At a robot's elbow the reducer is pushed in sideways through one ear of the upper arm, and something must hold it there, deeper than the ear itself.

Distances run along the elbow axis from the ear's outer face. The ear is 7.5 mm thick, with a 116 mm H7 bore and six M4 threads on a 125 mm circle, the first towards the arm's back. The reducer's flange seats 19.5 mm inward: 115 mm across, twelve holes for M4 on 102 mm, turned 15° from those threads, with a 90 mm body that points back out through the ear. Inside the ear, the elbow turns with a 120 mm pocket round all this. A cover's screw boss, radius 6, stands 67 mm from the axis towards the arm's tip.

An idle bearing opposite lines the reducer up before the last screws are tightened. Peak torque is 137 N m. Make 600 a year.

It is a ring that bridges 19.5 mm, so it is turned from 6061-T6, with seat, spigot and bore in one chucking to keep the reducer square to the ear.

The spigot is 115.9 mm in the 116 mm bore. That play lets the idle bearing settle the line before the flange is tightened. It also leaves 2 mm all round inside the turning elbow. The 90 mm bore centres the reducer's body, and twelve M4 threads run right through the ring.

The outer flange is 133 mm across and 6 thick. Its six M4 screws hold the torque by friction: 137 / 0.0625 = 2.2 kN, or 370 N a screw, within the 600 N or so that a tightened M4 grips. Two flats 60 mm from the axis cut the flange back, because a full disc of 66.5 mm radius would run into the cover's screw boss at 61 mm.

The part in CadQuery (millimetres):

```python
"""J3 carrier."""

import cadquery as cq

LEAD = 0.5  # lead-in chamfer
WIDE_PLAY = 0.1  # comes off a spigot where the bore is over 100 and is milled
EAR_FLOOR = 66

# Hollow-shaft strain wave unit
UNIT_OD = 115
UNIT_PCD = 102
UNIT_SCREW = 4
UNIT_BODY = 90
FLANGE_SCREWS = 12
J3_SEAT = 46.5

# Flange of the reducer carrier
FLANGE_OD = 133
FLANGE_THICKNESS = 6
FLANGE_PCD = 125
FLANGE_N = 6
FLANGE_CLEAR = 4.5
J3_FLAT = 60

# z = 0 is the seat in the link; the reducer is screwed to the end at -reach
reach = EAR_FLOOR - J3_SEAT
spigot = UNIT_OD + 1 - WIDE_PLAY

body = (
    cq.Workplane("XY")
    .circle(FLANGE_OD / 2)
    .circle(UNIT_BODY / 2)
    .extrude(FLANGE_THICKNESS)
    .union(
        cq.Workplane("XY")
        .circle(spigot / 2)
        .circle(UNIT_BODY / 2)
        .extrude(-reach)
    )
    .faces("<Z or >Z")
    .edges()
    .chamfer(LEAD)
)

# reducer screws
body = (
    body.faces(">Z")
    .workplane(origin=(0, 0, FLANGE_THICKNESS))
    .polarArray(UNIT_PCD / 2, 15, 360, FLANGE_SCREWS)
    .hole(UNIT_SCREW)
)

# flange screws
body = (
    body.faces(">Z")
    .workplane(origin=(0, 0, FLANGE_THICKNESS))
    .polarArray(FLANGE_PCD / 2, 0, 360, FLANGE_N)
    .hole(FLANGE_CLEAR)
)

# Two flats on the flange
result = body.intersect(cq.Workplane("XY").box(2 * FLANGE_OD, 2 * J3_FLAT, 4 * reach))
```
